A waist belt keeps the lower end of a worn arm support against the wearer, and this plate links the two. Two M5 screws, one above the other and 40 mm apart, hold it to the frame on 16 mm spacers; their midpoint is the datum. A 50 mm wide, 1.5 mm thick belt is sewn in a loop round each end of the plate, at the datum's height and about 80 mm to either side. When both arms are fully loaded the frame pulls away from the back with 590 N, shared by the two belts. The plate is moved up or down to suit the wearer, and it meets sweat and rubbing cloth. One per suit makes 30 a year.

Each belt pulls 295 N some 81 mm from the middle, so bending is greatest at the screws: 23.9 N m. A 4 mm plate of 6061-T6, 76 mm high there, has 173 mm³ left through the two holes. That gives 138 MPa against a yield of about 240.

Bending falls towards the ends, so the plate tapers to 64 mm. Each half has a window that widens outward, from 14 to 44 mm high. At the window's inner end the stress is still only about 113 MPa.

The belts pass through slots 52 mm high and 7 mm wide and go round bars 10 mm wide. Even taken as simply supported, a bar sees about 75 MPa.

It is all one flat outline, so it is laser-cut in one pass with no bends. Tumbling takes the edge off the bars, which would otherwise cut the belts, and anodising protects the plate from sweat.

The model, in FreeCAD:

```python
"""Belt plate. y runs up the wearer's back; the datum midway between the screws lies at x = 0, y = -300, and the spacers bear on z = 0."""

import math
import FreeCAD as App
import Part
from FreeCAD import Vector

CLEAR = {2.5: 2.9, 3: 3.4, 4: 4.5, 5: 5.5}
BELT_BOLTS = (-320, -280)
BELT_PLATE, BELT_PLATE_T, BELT_SLOT = (86, 76, 64), 4, (69, 76)  # half its width, its height in the middle and at the ends
BELT_WINDOW = [(18, 7, 6), (62, 22, 6)]  # it widens outward, as the bending falls
BELT_Z = sum(BELT_BOLTS) / 2
BELT_W = 50


def outline(corners):
    """A closed wire through (x, y, radius) corners."""
    spots, edges, ends = [Vector(x, y, 0) for x, y, _ in corners], [], []
    for k, (_, _, radius) in enumerate(corners):
        here = spots[k]
        back, on = (spots[k - 1] - here).normalize(), (spots[(k + 1) % len(spots)] - here).normalize()
        half = back.getAngle(on) / 2
        middle = here + (back + on).normalize() * (radius / math.sin(half) - radius)
        ends.append((here + back * (radius / math.tan(half)), middle, here + on * (radius / math.tan(half))))
    for k, (start, middle, end) in enumerate(ends):
        edges.append(Part.Arc(start, middle, end).toShape())
        following = ends[(k + 1) % len(ends)][0]
        edges.append(Part.LineSegment(end, following).toShape())
    return Part.Wire(edges)


def shape(corners):
    """The face inside such a wire."""
    return Part.Face(outline(corners))


def both_sides(half):
    return [*half, *[(-c[0], *c[1:]) for c in reversed(half)]]


def above_and_below(half):
    return [*half, *[(c[0], -c[1], *c[2:]) for c in reversed(half)]]


def span(x0, x1, y0, y1, r):
    return shape([(x0, y0, r), (x1, y0, r), (x1, y1, r), (x0, y1, r)])


BELT_HOLES = [(0, z) for z in BELT_BOLTS]


def make_belt_plate():
    """A belt goes round the bar at each end; through them it takes the frame's weight and the pull of the arms' moment."""
    half, middle, end = BELT_PLATE
    up = Vector(0, 0, BELT_PLATE_T)
    plate = shape(both_sides([(15, BELT_Z - middle / 2, 50), (half, BELT_Z - end / 2, 5), (half, BELT_Z + end / 2, 5), (15, BELT_Z + middle / 2, 50)])).extrude(up)
    cuts = [Part.makeCylinder(CLEAR[5] / 2, BELT_PLATE_T, Vector(x, y, 0)) for x, y in BELT_HOLES]
    for side in (1, -1):
        cuts.append(span(side * BELT_SLOT[0], side * BELT_SLOT[1], BELT_Z - BELT_W / 2 - 1, BELT_Z + BELT_W / 2 + 1, 2).extrude(up))
        cuts.append(shape([(side * x, BELT_Z + y, r) for x, y, r in above_and_below(BELT_WINDOW)]).extrude(up))
    return plate.cut(cuts)


result = make_belt_plate()
Part.show(result)
```
